This piece closes an opening in the left wall of a toy rover's tub and carries the suspension arm outside it. Sizes are from the wheel axle's centre: x outward from the rover's middle, y rearward, z up.

- It drops in from above. Two guides, which end at z = 19, leave a slot from y = -17.1 to 12.1, between x = 22.9 (22.7 at z = 19, since they lean back 0.6 degrees going up) and the tub wall's inner face. That face is at x = 24.8 at z = 21 and leans 1 degree inward going down.
- The wall opening is 14.2 mm wide at z = 0 and 21.4 mm at z = 21, where the tub ends and leaves it open at the top. The deck's skirt, fitted after this piece, carries the wall on upward and closes the opening at z = 28.1. The wall's outer face is at x = 26.3.
- The arm plugs in at y = -3.3, z = 19.1. Its tenon is 7.2 × 4 mm, from x = 26.7 to 23.2. Two prongs, within the same outline, run on to barbs that catch at x = 16.5.
- A wheel on the arm, at x = 37.7, can push up with 12 N, which also twists the joint with 0.6 N·m.
- The 2 mm hexagon axle passes below. Under a hand's weight the block should come to rest on it.
- 100,000 a year.

The piece needs a sliding fit on one side and a tight socket on the other, in quantity, so it is moulded in ABS without slides.

A flange 29 mm long drops into the guides. Its outer face leans with the tub wall, so it fits closely only when home. A raised panel fills the wall opening with 0.1 mm to spare, and is cored from inside to a 1.5 mm skin.

The socket has walls of 1.5 mm or more round the tenon and tapers by 0.6 degrees a side, so the tenon wedges. At 0.6 N·m its upper and lower faces see about 600 N·mm / 30 mm³ = 20 MPa at the edges. The wheel's offset adds about 10 MPa at one corner; ABS bears the sum for a short time. A slightly looser sleeve runs inward to x = 16.5. The prongs pass through it and catch behind its end, so they only keep the arm in.

A half-round notch of 2.9 mm stands 0.3 mm clear of the axle's corners. A hand's weight closes that gap and the block then rests on the axle.

CAD program (CadQuery, mm):

```python
"""Left block."""

from math import radians, tan
import cadquery as cq

WALL, DRAFT, DEEP_DRAFT = 1.5, 1, 0.6
MIDDLE_HUB = (0, 0)
BRACKET_Y = -3.3
BRACKET_Z = 19.1
TENON_W, TENON_H, TENON_END = 7.2, 4, 23.2  # wedges in the block and carries the arm
PRONG_SLEEVE = 16.5
PANEL_X, PANEL_FOOT, PANEL_HALF, PANEL_TOP = 26.7, 7, 10.6, 28
FLANGE_FRONT, FLANGE_REAR, FLANGE_TOP, FLANGE_X, GUIDE_TOP = -17, 12, 30, 22.8, 19
AXLE_WAY = 2.9  # a hand's weight on the deck rests the blocks on the axle before it takes a set
BODY_X = 26.3
SEAM = 21


def prism(start, end, outline, r=0, draft=0):
    """An outline with corners of radius r, extruded along x; it narrows toward the end by the draft."""
    sketch = cq.Sketch().polygon([*outline, outline[0]])
    if r:
        sketch = sketch.vertices().fillet(r).reset()
    return cq.Workplane("YZ", origin=(start, 0, 0)).placeSketch(sketch).extrude(end - start, taper=draft)


def rect(u0, u1, v0, v1):
    return [(u0, v0), (u1, v0), (u1, v1), (u0, v1)]


def pad(u, v, w, h):
    return rect(u - w / 2, u + w / 2, v - h / 2, v + h / 2)


def both(half):
    """A symmetric outline from its +x half."""
    return [*half, *((-u, v) for u, v in half[::-1])]


def panel_outline():
    """The block's panel."""
    return both([(PANEL_FOOT, 0), (PANEL_HALF, SEAM), (PANEL_HALF - 0.2, PANEL_TOP - 2), (PANEL_HALF - 0.9, PANEL_TOP - 0.6), (PANEL_HALF - 2.4, PANEL_TOP)])


def make_left_block():
    """Slides down into the tub's wall over the axle, and carries the arm."""
    wall = BODY_X - WALL - 0.1
    part = (
        cq.Workplane("XZ", origin=(0, FLANGE_FRONT, 0))
        .polyline([(FLANGE_X + 0.2, 0), (wall - SEAM * tan(radians(DRAFT)), 0), (wall - 0.05, GUIDE_TOP), (wall - 0.15, FLANGE_TOP), (FLANGE_X, FLANGE_TOP), (FLANGE_X, GUIDE_TOP)])
        .close()
        .extrude(FLANGE_FRONT - FLANGE_REAR)
        .intersect(prism(FLANGE_X - 1, PANEL_X, rect(FLANGE_FRONT, FLANGE_REAR, 0, FLANGE_TOP), r=1.5))
        .union(prism(FLANGE_X + 1, PANEL_X, panel_outline(), draft=DEEP_DRAFT))
    )
    below, above = BRACKET_Z - TENON_H / 2 - WALL, BRACKET_Z + TENON_H / 2 + WALL
    for outline in (
        both([(PANEL_FOOT - 1.2, 3.4), (PANEL_HALF - 2.5, below)]),
        rect(2, PANEL_HALF - 2.3, below + 1.2, above - 1.2),
        rect(2 - PANEL_HALF, PANEL_HALF - 2, above, PANEL_TOP - 1.8),
    ):
        part = part.cut(prism(FLANGE_X - 0.1, PANEL_X - WALL, outline, r=0.8, draft=DRAFT))  # cored from inside
    return (
        part
        .union(prism(TENON_END, PRONG_SLEEVE, pad(BRACKET_Y, BRACKET_Z, TENON_W + 2.7, TENON_H + 2.7), r=1.2, draft=DEEP_DRAFT))  # the prongs catch behind this sleeve
        .cut(prism(PANEL_X, TENON_END, pad(BRACKET_Y, BRACKET_Z, TENON_W, TENON_H), r=0.5, draft=DEEP_DRAFT))
        .cut(prism(PRONG_SLEEVE, TENON_END, pad(BRACKET_Y, BRACKET_Z, TENON_W + 0.07, TENON_H + 0.07), r=0.5, draft=DEEP_DRAFT))
        .cut(prism(PANEL_X, PANEL_X - 0.3, pad(BRACKET_Y, BRACKET_Z, TENON_W + 0.4, TENON_H + 0.4), r=0.6, draft=40))
        .cut(cq.Workplane("YZ", origin=(FLANGE_X - 1, *MIDDLE_HUB)).circle(AXLE_WAY / 2).extrude(PANEL_X - FLANGE_X + 1))
    )


result = make_left_block()
```
